Each large joint of a robot arm is closed by a round cap, and this ring seals the joint between cap and housing.

- Cap and housing rim are both 146 mm in diameter. The ring's edge is seen and should be flush with them.
- The cap bears on the rim with a raised land, 138.8 mm in diameter, which keeps a gap of exactly 2 mm outside it.
- Four screws inside the land pull the cap down.
- Oil mist and coolant splashes outside; the housing gets warm, up to about 70 °C.
- The cap comes off for service and goes back with the same ring.
- 400 a year.

Metal bears on metal here, so the ring's thickness alone sets how hard it is squeezed. Sheet of 2.5 mm in a 2 mm gap gives 20 %, enough to seal a machined face and little enough for the ring to spring back each time the cap is opened.

The inside is 139.1 mm, 0.15 mm clear of the land all round, so the land centres the ring while the cap is fitted. The outside is 144.8 mm, which leaves a band 2.85 mm wide. That lies 0.6 mm inside its neighbours' edge, but only until the cap is screwed down. Rubber keeps its volume: squeezed from 2.5 to 2 mm, the band spreads to 2.85 × 2.5 / 2 = 3.56 mm, and from the land to the edge there are 3.6 mm, so it ends flush. A ring cut to 146 mm like its neighbours would have a band of 3.45 mm, which spreads to 4.3 mm and stands about 0.7 mm proud all round. The screws are all inside the land, so the ring needs no holes. It doesn't seal the screws themselves: oil that seeps past their heads has only the land to stop it.

Silicone stays elastic at 70 °C. Some oils swell it, so it should be tested in the customers' coolant. A flat ring is simply cut from sheet, with no mould.

The part in CadQuery (millimetres):

```python
"""Cap ring 32."""

import cadquery as cq

SQUEEZE = 0.5  # by which the ring is thicker than its gap: 20 % of the ring's own thickness
SPREAD = 0.6  # by which the loose ring lies inside the cap's edge, all round: squeezed, it spreads until it is flush
RING_T = 2

D = 146
CAP_SCREW = 3
CAP_R = 67
CLEAR = {2.5: 2.9, 3: 3.4, 4: 4.5, 5: 5.5, 6: 6.6, 8: 9, 10: 11, 12: 13.5}

CAP_LAND = 2 * CAP_R + CLEAR[CAP_SCREW] + 1.4

result = (
    cq.Workplane("XY", origin=(0, 0, -SQUEEZE / 2))
    .circle(D / 2 - SPREAD)
    .circle((CAP_LAND + 0.3) / 2)
    .extrude(RING_T + SQUEEZE)
)
```
